A folded steel trim, 1.2 mm thick, runs down each sloping edge of a kiosk's roof, and its lower end is left open to rain, wind and nesting birds; this part closes it, 800 times a year. Measured from the gable's outer face and the top edge of the fascia, the trim reaches 30 mm out, 40 mm up and 55 mm down, where it turns back to the gable; its top runs 70 mm inward and then slopes down at 45° to a point 98 mm in and 12 mm up. The trim is cut plumb, flush with the front of the fascia, and the corner where gable and fascia meet lies just behind it. The roofing's last trough, 127 to 75 mm in and level with the fascia's top edge, sheds its rain over the fascia, partly under the trim, and must stay open.

The open end is flat and plumb, so a flat plate closes it with no fold. I cut it from 1.2 mm S235, the same sheet as the trim, so that the two weld evenly and take one coat of paint together.

The outer edge follows the trim's section: 30 mm out, from 55 mm below the fascia's top edge to 40 mm above it, then inward along the top and down the 45° slope. On the inner side the plate can't keep its full width all the way down, or it would dam the roofing's last trough, so the wide top ends 12 mm up. Below the roof line it runs only 20 mm inside the gable's face, which is enough to lap the corner joint between gable and fascia. A step at 38 mm leads up to the wider top. There are no holes, because the weld to the trim holds it.

The model, in build123d:

```python
"""Verge cap."""

import math
from build123d import *

VERGE_OUT, VERGE_UP, VERGE_DOWN, VERGE_W, VERGE_DRIP, VERGE_T = 30, 40, 55, 100, 28, 1.2


def point(axis, u, v, level):
    return Vector({"X": (level, u, v), "Y": (u, level, v), "Z": (u, v, level)}[axis])


def outline(axis, corners, level):
    """A closed sketch; a third number rounds that corner."""
    spots, ends, edges = [point(axis, c[0], c[1], level) for c in corners], [], []
    for k, (corner, p) in enumerate(zip(corners, spots)):
        radius = corner[2] if len(corner) > 2 else 0
        back, on = (spots[k - 1] - p).normalized(), (spots[(k + 1) % len(spots)] - p).normalized()
        half = math.radians(back.get_angle(on)) / 2
        ends.append((p + back * (radius / math.tan(half)), p + on * (radius / math.tan(half))))
        if radius:
            edges.append(Edge.make_three_point_arc(ends[k][0], p + (back + on).normalized() * (radius / math.sin(half) - radius), ends[k][1]))
    edges += [Edge.make_line(a[1], b[0]) for a, b in zip(ends, ends[1:] + ends[:1]) if (a[1] - b[0]).length > 1e-6]
    return Face(Wire.combine(edges)[0])


def prisms(axis, outlines, start, end, mode=Mode.ADD):
    extrude([outline(axis, corners, min(start, end)) for corners in outlines], amount=abs(end - start), dir=point(axis, 0, 0, 1), mode=mode)


def prism(axis, corners, start, end, mode=Mode.ADD):
    prisms(axis, [corners], start, end, mode)


inner, drip = VERGE_OUT - VERGE_W, VERGE_UP - VERGE_DRIP
with BuildPart() as piece:
    prism("Y", [(VERGE_OUT, -VERGE_DOWN), (VERGE_OUT, VERGE_UP), (inner, VERGE_UP), (inner - VERGE_DRIP, drip), (-38, drip), (-38, -6), (-20, -6), (-20, -VERGE_DOWN)], -VERGE_T / 2, VERGE_T / 2)

result = piece.part
```
